What we need here is the long part of a bolt cutter's handle, between the forged head and the soft grip.

Take the end face at the head as datum. The head offers a steel stub reaching 47 mm in. It is 15.1 mm round, with a 2 mm root radius at a shoulder that stays 0.4 mm clear of the tube's end face, and its last 3 mm taper to 12 mm, with a 1 mm nose beyond. Two flats on it are 11.5 mm apart at the datum and 14.3 mm apart at 44 mm. The grip starts at 174.5 mm and takes 87.5 mm of handle; its bore narrows from 18.95 to 17.5 mm and has to be stretched on.

The user pushes with up to 500 N at 237 mm, across the tool and parallel to the stub's flats. The handle may not bend, turn or come off. The tool must stay light and cheap. 120,000 a year, used outdoors.

A hollow section gives bending strength for little weight, and a stock size is cheap: drawn S355 tube, 19.05 × 1.8 mm, sawn to 262 mm to reach the bottom of the grip. Its 15.45 mm bore slides over the 15.1 mm stub, and its outside stretches the grip by about 4% on average.

The worst free section is at 44 mm, where the stub begins to taper. There the moment is 500 × 193 = 96.5 N·m, and 96,500 / 381 mm³ = 253 MPa, against a yield of 355.

A closed die crimps the tube onto the stub all round, down to 18.8 × 15.2 mm at the mouth. Because the stub's flats stand further apart toward its end, the crimped tube can neither turn nor pull off. The outside returns to round by 52 mm. The model runs the bore's flats on to 63 mm, at most 0.34 mm inside the round; the crimp leaves the bore round there, and nothing bears on it.

The mouth is countersunk 1.2 mm to make room for the stub's root radius. Paint follows the crimp.

The model, in FreeCAD:

```python
"""Tube."""

import FreeCAD as App
import Part
from FreeCAD import Vector
from math import asin, cos, pi, radians, sin, tan

TUBE_D = 19.05
TUBE_WALL, TUBE_L = 1.8, 262  # drawn to its bore within 0.1, so that it slides over the stub
STUB_D = 15.1
STUB_L = 47
LEAD_L = 3
STUB_FLATS, FLAT_SLOPE = 11.5, 1.8  # forged, and fuller toward the end, so that the crimp locks
CRIMP_L, CRIMP_WALL = 52, 1.85  # the closed die shrinks the tube onto the stub all round, and its wall thickens evenly
MOUTH_CHAMFER = 1.2


def flats_at(along):
    return STUB_FLATS + 2 * along * tan(radians(FLAT_SLOPE))


def flatted(profile):
    """A round bar through these (distance from the mouth, diameter), with the stub's two flats."""
    start, end = profile[0][0], profile[-1][0]
    points = [Vector(0, -start, 0), Vector(0, -end, 0)]
    points += [Vector(d / 2, -along, 0) for along, d in reversed(profile)]
    outline = Part.makePolygon(points + points[:1])
    bar = Part.Face(outline).revolve(Vector(0, 0, 0), Vector(0, 1, 0), 360)
    z0, z1 = flats_at(start) / 2, flats_at(end) / 2
    points = [
        Vector(-TUBE_D, -start, -z0),
        Vector(-TUBE_D, -start, z0),
        Vector(-TUBE_D, -end, z1),
        Vector(-TUBE_D, -end, -z1),
    ]
    outline = Part.makePolygon(points + points[:1])
    between_flats = Part.Face(outline).extrude(Vector(2 * TUBE_D, 0, 0))
    return bar.common(between_flats).removeSplitter()


def crimped(along):
    """The tube's outline where it is crimped onto the stub, this far from the mouth."""
    r = STUB_D / 2 + CRIMP_WALL
    corner = asin(flats_at(along) / STUB_D)  # where the stub's round meets its flat
    bend = (corner + pi / 2) / 2
    x, y = STUB_D / 2 * cos(corner), flats_at(along) / 2
    round_x, round_y = r * cos(corner), r * sin(corner)
    bend_x, bend_y = x + CRIMP_WALL * cos(bend), y + CRIMP_WALL * sin(bend)
    flat_y = y + CRIMP_WALL

    def arc(*points):
        return Part.Arc(*[Vector(px, -along, py) for px, py in points]).toShape()

    def line(*points):
        return Part.makeLine(*[Vector(px, -along, py) for px, py in points])

    return Part.Wire([
        arc((round_x, -round_y), (r, 0), (round_x, round_y)),
        arc((round_x, round_y), (bend_x, bend_y), (x, flat_y)),
        line((x, flat_y), (-x, flat_y)),
        arc((-x, flat_y), (-bend_x, bend_y), (-round_x, round_y)),
        arc((-round_x, round_y), (-r, 0), (-round_x, -round_y)),
        arc((-round_x, -round_y), (-bend_x, -bend_y), (-x, -flat_y)),
        line((-x, -flat_y), (x, -flat_y)),
        arc((x, -flat_y), (bend_x, -bend_y), (round_x, -round_y)),
    ])


bore, seat = TUBE_D - 2 * TUBE_WALL, STUB_L - LEAD_L
sections = [crimped(along) for along in (0, seat / 2, seat)]
full_round = Part.makeCircle(TUBE_D / 2)
full_round.Placement = App.Placement(Vector(0, -CRIMP_L, 0), App.Rotation(Vector(1, 0, 0), 90))
sections.append(Part.Wire([full_round]))

crimp = Part.makeLoft(sections, True, True)
crimp_end = min(crimp.Faces, key=lambda face: face.CenterOfMass.y)
tube = crimp.fuse(crimp_end.extrude(Vector(0, -(TUBE_L - CRIMP_L), 0))).removeSplitter()
tube = tube.cut(flatted([(0, STUB_D), (seat, STUB_D), (CRIMP_L, bore), (TUBE_L, bore)]))
tube = tube.removeSplitter().Solids[0]

mouth_face = max(tube.Faces, key=lambda face: face.CenterOfMass.y)
mouth = [wire for wire in mouth_face.Wires if not wire.isSame(mouth_face.OuterWire)][0]
tube = tube.makeChamfer(MOUTH_CHAMFER, mouth.Edges)

result = tube
Part.show(result)
```
